Background: in a pour-over brewer, cold water runs by gravity from a plastic basin into a dip tube that stands up through the hot tank's lid. This part joins the two.

Requirements, measured from the dip tube's axis and the lid's top face:

- Dip tube: 15.875 mm outside diameter, ending 14 mm above the lid.
- Basin wall: 2 mm thick, leaning 1.5°, outer face 26.7 mm in front of the axis at the drain. The drain hole is 18 mm, centred 21 mm above the lid.
- The basin is lowered in from above with this part already on it, and the joint to the tube must make itself.
- The basin lifts out again for service.
- Drinking water, cold above and hot below; under 0.1 bar.
- 3,000 pieces a year.

The joint has to form as the basin comes down, so the foot is a flared socket, open below, that slides over the dip tube. Silicone is soft enough to seal there and to snap into the basin's hole. It is pressed over two side cores, both of which draw straight out.

The upright bore is 15 mm and stretches by 0.9 mm over the tube. The foot stops 3 mm above the lid, and so reaches 11 mm down over the tube. The level bore is 13 mm; its lowest point lies 0.5 mm above the tube's end, so the tube does not block the flow.

At the basin, an 18.6 mm neck fills the 18 mm hole between a 21 mm shoulder and a 19.8 mm catch with a tapered nose. The neck is 2.4 mm long for a 2 mm wall, and it is set square although the wall leans 1.5°. Walls are about 3 mm, stiff enough to be pushed down over the tube without folding. The foot thins to 1.5 mm at its lip, but is 2.6 mm thick where the tube begins to stretch it.

The foot's mouth is 18 mm wide and tapers to the 15 mm bore over 3 mm. A square mouth would be 0.9 mm smaller than the tube and land on the tube's end, so the joint would not make itself. The tapered one starts with 1.1 mm to spare all round and keeps 8 mm of full grip. Wet the tube before the basin goes in.

The part in CadQuery (millimetres):

```python
"""Inlet elbow. Snaps into the basin's sump, and is stretched over the dip tube

The origin is on the dip tube's axis at the drain's height, 21 mm above the lid's top face; z runs up, and the basin lies toward -y.
"""

from math import radians, tan
import cadquery as cq

GAP = 0.2
HEAD_Z = 594
WALL = 2
TANK_Y = 299
TANK_R = 55
TANK_LID_H = 23
INLET = (-22, -22)
INLET_CORES = (15, 7.5, 13)
INLET_MOUTH = (18, 3)  # width and depth of the taper that finds the dip tube
TANK_LID_Z = HEAD_Z + TANK_LID_H
BASIN_Y = 141
BASIN_TOP = 109
BASIN_L = 222
BASIN_DRAFT = 1.5
DRAIN_H = 44
DRAIN_D = 18
BASIN_BACK = BASIN_Y + BASIN_L / 2


def barb(d, sheet):
    """Half section of a silicone end that snaps through a hole of d, from the sheet's near face at z = 0."""
    return [(d / 2 + 1.5, 2), (d / 2 + 1.5, 0), (d / 2 + 0.3, 0), (d / 2 + 0.3, -sheet), (d / 2 + 0.9, -sheet), (d / 2 + 0.9, -sheet - 1), (d / 2 - 0.5, -sheet - 4)]


def basin_wall(y, h):
    """The outside of the basin's rear wall, seen from an elbow at y, h."""
    return BASIN_BACK - (BASIN_TOP - h) * tan(radians(BASIN_DRAFT)) + GAP - y


wall, low = basin_wall(TANK_Y + INLET[1], DRAIN_H), TANK_LID_Z + 3 - HEAD_Z - DRAIN_H

body = (
    cq.Workplane("XZ")
    .polyline([(0, 10.5), (8, 10.5), (10.5, 8), (10.5, low), (0, low)])
    .close()
    .revolve(360, (0, 0), (0, 1))
)
spout = cq.Workplane("XZ").circle((DRAIN_D + 0.6) / 2).extrude(-wall)

section = barb(DRAIN_D, WALL + 2 * GAP)
snap = (
    cq.Workplane("XY", origin=(0, wall, 0))
    .polyline([(0, section[0][1]), *section, (0, section[-1][1])])
    .close()
    .revolve(360, (0, 0), (0, 1))
)

tube_d, tube_top, drain_d = INLET_CORES
mouth_d, mouth_depth = INLET_MOUTH
tube_core = (
    cq.Workplane("XZ")
    .polyline([(0, low), (mouth_d / 2, low), (tube_d / 2, low + mouth_depth), (tube_d / 2, tube_top), (0, tube_top)])
    .close()
    .revolve(360, (0, 0), (0, 1))
)
drain_core = cq.Workplane("XZ").circle(drain_d / 2).extrude(TANK_R + 10)

result = body.union(spout).union(snap).cut(tube_core).cut(drain_core)
```
